Each end of a spraying drone needs a cover over its frame, 200 a year, against rain, spray and sun. Taking y outward from the machine's centre and z from the ground, the frame ends in a flat block at y = 320 with M3 threads at (±77, 446), (±68, 476) and (±39, 440); a trim panel and a camera go on the cover's front with the same screws, and the camera's lead needs a 12 mm way at (0, 444). The frame's plates lie between z = 430 and 490; they are 307 mm wide at y = 235 and narrow straight to 156 mm at the block. A tank 280 x 172 mm across, with each corner cut off by 40 mm across and 30 mm along y, stands up through the frame at y = 200 and is 240 x 164 mm below it. An obstacle radar, 96 mm wide, reaches up to z = 549 and out to y = 303; it looks outward through the cover, which must be plain there. The only loads are wind and handling.

A large, thin shell at 200 a year suits vacuum forming, which needs only one cheap tool. I take 2 mm ASA, which stands sunlight and lets radar through. The 2 mm is the formed wall, with about 1.75 mm left on roof and underside, which are drawn most: the shell has about 1000 cm² over a mouth of about 520 cm², so a 2 mm sheet would end near 1 mm. The sheet must start at about 4 mm, and be blown up before the tool rises so that it thins more evenly.

The shape is a set of flat facets with edges rounded by 6 mm. The front lies flat on the block at y = 320, and the rim is at 235. Roof and underside close toward the front by about 5°, so the shell comes off its tool. The facet in front of the radar has no holes or relief, and the roof passes just over the radar.

The roof is routed out round the tank, with 2 mm of room, and most of the underside is routed away. The screw holes are 4.5 mm for M3, which gives 0.75 mm of room a side. Each cheek has a shallow sunk triangle.

The model, in CadQuery:

```python
"""Canopy. Outward is -y here, so the block's face at y = 320 lies at -320; z is from the ground."""

import math
import cadquery as cq

CLEAR = {3: 3.4, 4: 4.5, 5: 5.5}
NOSE_Y = 320
TANK_Y = 200
TANK_HIGH = (140, 86, 40, 30)               # the tank above the frame: half width, half depth, corner cut across and along
CANOPY_RIM, CANOPY_WALL, CANOPY_EDGE = -235, 2, 6
CANOPY_THINNING = 0.25                      # roof and underside are drawn thinnest
CANOPY_FRONT = -NOSE_Y - CANOPY_WALL
BROW, CHIN, WING = (74, CANOPY_FRONT, 520), (104, CANOPY_FRONT, 410), (179, -243, 551)
CHEEK_MARK = [(98, 488), (140, 458), (108, 432)]  # corners of the sunk triangle, across and up
GRILLE_SPOTS = [(sx * x, z) for x, z in ((77, 446), (68, 476)) for sx in (1, -1)]
CAMERA_Z = 440
CAMERA_SCREW_X = 39


def octagon(half_x, half_y, cut_x, cut_y):
    x, y = half_x - cut_x, half_y - cut_y
    return [(half_x, y), (x, half_y), (-x, half_y), (-half_x, y),
            (-half_x, -y), (-x, -half_y), (x, -half_y), (half_x, -y)]


CAMERA_SPOTS = [(-CAMERA_SCREW_X, CAMERA_Z), (CAMERA_SCREW_X, CAMERA_Z)]


def facet(*corners):
    """The plane through three corners of the canopy, facing outward."""
    a, b, c = [cq.Vector(*corner) for corner in corners]
    normal = (b - a).cross(c - a).normalized()
    outward = math.copysign(1, normal.dot(a - cq.Vector(0, CANOPY_RIM, 480)))
    return cq.Plane(origin=a, normal=normal * outward)


CHEEK = facet(BROW, CHIN, WING)
CANOPY_FACETS = [
    CHEEK,
    facet((0, CANOPY_FRONT, 410), CHIN, BROW),                                  # front
    facet((0, CANOPY_FRONT, 526), BROW, (0, -305, 555)),                        # forehead
    facet(BROW, WING, (72, -303, 552)),                                         # bevel over the cheek
    facet((0, -305, 555), (0, CANOPY_RIM, 561), (179, CANOPY_RIM, 555)),        # roof
    facet(WING, (180, CANOPY_RIM, 551), (166, CANOPY_RIM, 436)),                # side
    facet((166, CANOPY_RIM, 436), (161, -270, 450), (104, CANOPY_FRONT, 414)),  # jaw
    facet((0, CANOPY_FRONT, 409), (104, CANOPY_FRONT, 409), (0, CANOPY_RIM, 402)),  # underside
]
CANOPY_CHIN_CUT = [(sx * x, y) for sx in (1, -1) for x, y in [(174, CANOPY_RIM + 15), (113, -292), (92, -NOSE_Y + 8)][::sx]]
CANOPY_CHIN_TOP = 434
CANOPY_TANK_CUT = octagon(TANK_HIGH[0] + 2, TANK_HIGH[1] + 2, *TANK_HIGH[2:])
CAMERA_HOLE = 12                            # passes the lead's plug


def trim(body, origin, normal):
    """The body without all that lies beyond a plane."""
    plane = cq.Plane(origin=origin, normal=normal)
    return body.cut(cq.Workplane(plane).rect(1500, 1500).extrude(500))


def cheek_mark(inset):
    """The sunk triangle in the right cheek, as a tapered block."""
    n, o = CHEEK.zDir, CHEEK.origin
    corners = [
        CHEEK.toLocalCoords(cq.Vector(x, o.y - (n.x * (x - o.x) + n.z * (z - o.z)) / n.y, z))
        for x, z in reversed(CHEEK_MARK)
    ]
    return (
        cq.Workplane(CHEEK)
        .workplane(offset=1 - inset)
        .polyline([(c.x, c.y) for c in corners])
        .close()
        .offset2D(2 + inset / 4, "intersection")
        .extrude(-2.6, taper=55)
    )


def canopy_body(inset, rim=CANOPY_RIM):
    """The canopy as a solid, or with the wall as inset, the tool that it is formed on."""
    core = cq.Workplane("XY").box(420, 160, 220).translate((0, -280, 480))
    for plane in CANOPY_FACETS:
        normal = plane.zDir
        origin = plane.origin + normal * (CANOPY_THINNING * (inset > 0) * abs(normal.z) - CANOPY_EDGE)
        for side in (1, -1):
            if side > 0 or abs(normal.x) > 1e-6:
                core = trim(core, (side * origin.x, origin.y, origin.z), (side * normal.x, normal.y, normal.z))
    skin = core.solids().val().shell([], CANOPY_EDGE - inset)
    body = trim(core.union(skin), (0, rim, 480), (0, 1, 0))
    mark = cheek_mark(inset)
    return body.cut(mark).cut(mark.mirror("YZ"))


tank_cut = (
    cq.Workplane("XY", origin=(0, -TANK_Y, 530))
    .polyline(CANOPY_TANK_CUT)
    .close()
    .extrude(40)
    .edges("|Z")
    .fillet(8)
)
chin_cut = (
    cq.Workplane("XY", origin=(0, 0, CANOPY_CHIN_TOP))
    .polyline(CANOPY_CHIN_CUT)
    .close()
    .extrude(-40)
    .edges("|Z and (not >Y)")
    .fillet(6)
)
front = cq.Workplane("XZ", origin=(0, CANOPY_FRONT, 0))
screw_holes = front.pushPoints(GRILLE_SPOTS + CAMERA_SPOTS).circle(CLEAR[4] / 2).extrude(-CANOPY_WALL)
camera_hole = front.pushPoints([(0, CAMERA_Z + 4)]).circle(CAMERA_HOLE / 2).extrude(-CANOPY_WALL)

result = (
    canopy_body(0)
    .cut(canopy_body(CANOPY_WALL, CANOPY_RIM + 1))
    .cut(tank_cut)
    .cut(chin_cut)
    .cut(screw_holes)
    .cut(camera_hole)
)
```
